The palm joins a robot's wrist to its gripper and carries the four links that move two fingers. 40 a year, used outdoors.

Datum: the wrist's front face, x forward along the wrist axis.
- Four M3 × 20 screws come from the front into the wrist, at ±5.7 mm across the jaws' plane and ±12.2 mm in it.
- A bearing 608 (22 × 7) on the axis stands 5.5 mm out of the wrist. A 12 mm retaining ring turns just ahead of it, on an 8 mm screw.
- The screw's nut, 11 mm thick and 24 wide, travels between x = 23 and 45.
- Link pivots: x = 34, at ±16 and ±39.5 mm. Links are 18 mm thick with root radius 6, and swing from 13° inward to 59° outward.
- Pivots are shoulder screws 4 × 25 with M3 ends.
- Peak load: 800 N from the nut, 400 N at each inner pivot.

The links need support on both sides, so the palm is a fork milled from one 7075 block, 42 mm long, 92 wide and 30 thick. A slot 18.2 mm wide leaves 0.1 mm beside each face of the links.

The two cheeks are 5.9 mm thick. A pivot's shoulder reaches 0.9 mm into the far cheek and fits closer there than the thread, so half of the pivot's 400 N rests on that length, at 200 / (4 × 0.9) = 56 MPa, which is little for 7075. Each pivot hole is 4.02 mm for the shoulder and M3 in the far cheek, so no nuts stand out.

The slot's floor is 12 mm from the wrist. The four screw heads sink 4.5 mm into it, out of the nut's way, and clamp 7.5 mm of metal. From behind, a 22 mm seat 5.5 mm deep takes the bearing and so centres the palm on the wrist; a 13 mm bore lets the retaining ring turn.

The back corners taper from 92 to 62 mm, and three 14 mm holes cross the fork. Tumbling and polishing finish it.

The part in FreeCAD (millimetres):

```python
"""Palm. The wrist's front face is at x = 231 here; y is across the jaws' plane, and z in it."""

import FreeCAD as App
import Part
from FreeCAD import Vector

PALM_X, PALM_W, PALM_T, PALM_SLOT, PALM_WINDOWS = (231, 273), 46, 15, 243, [(252, w) for w in (-27, 0, 27)]
PALM_SCREWS = [(y, z) for y in (-5.7, 5.7) for z in (-12.2, 12.2)]
PIVOT_X = 265
PIVOT_W = 16
LINK_GAP = 23.5
LINK_T = 9
CLEAR = {2: 2.4, 2.5: 2.9, 3: 3.4, 4: 4.5, 5: 5.5, 6: 6.6, 8: 9}
HEAD = {2: 3.8, 2.5: 4.5, 3: 5.5, 4: 7, 5: 8.5, 6: 10, 8: 13}
X, Y = Vector(1, 0, 0), Vector(0, 1, 0)


def at_x(x, points):
    return [Vector(x, u, v) for u, v in points]


def at_y(y, points):
    return [Vector(u, y, v) for u, v in points]


def drill(points, way, d, depth):
    return [Part.makeCylinder(d / 2, depth, p, way) for p in points]


def seat(points, way, d, depth, lead=0.4):
    leads = [Part.makeCone(d / 2 + lead, d / 2, lead, p, way) for p in points]
    return leads + drill([p + way * lead for p in points], way, d, depth - lead)


def counterbore(points, way, m, head, depth):
    return drill(points, way, HEAD[m] + 0.5, head) + drill(points, way, CLEAR[m], depth)


PALM_PIVOTS = [(PIVOT_X, s * (PIVOT_W + k * LINK_GAP)) for s in (-1, 1) for k in (0, 1)]
FORK_GAP = LINK_T + 0.1


def pivot_holes(points, half, shoulder):
    """For shoulder screws of 4 mm with M3."""
    return drill(at_y(half, points), -Y, 4.02, shoulder) + drill(at_y(-half, points), Y, 3, 6)


back, front = PALM_X
corners = at_y(-PALM_T, [(back, -31), (back + 17, -PALM_W), (front, -PALM_W), (front, PALM_W), (back + 17, PALM_W), (back, 31)])
palm = Part.Face(Part.makePolygon(corners + corners[:1])).extrude(Y * (2 * PALM_T))
palm = palm.makeFillet(4, [e for e in palm.Edges if e.BoundBox.YLength > PALM_T])

slot = Part.makeBox(front - PALM_SLOT, 2 * FORK_GAP, 2 * PALM_W, Vector(PALM_SLOT, -FORK_GAP, -PALM_W))
palm = palm.cut(slot)
palm = palm.cut(drill(at_y(PALM_T, PALM_WINDOWS), -Y, 14, 2 * PALM_T))
palm = palm.cut(pivot_holes(PALM_PIVOTS, PALM_T, 25))
palm = palm.cut(seat([Vector(back, 0, 0)], X, 22, 5.5, 0.3))  # bearing 608
palm = palm.cut(drill([Vector(back, 0, 0)], X, 13, PALM_SLOT - back))
palm = palm.cut(counterbore(at_x(PALM_SLOT, PALM_SCREWS), -X, 3, 4.5, PALM_SLOT - back))

result = palm
Part.show(result)
```
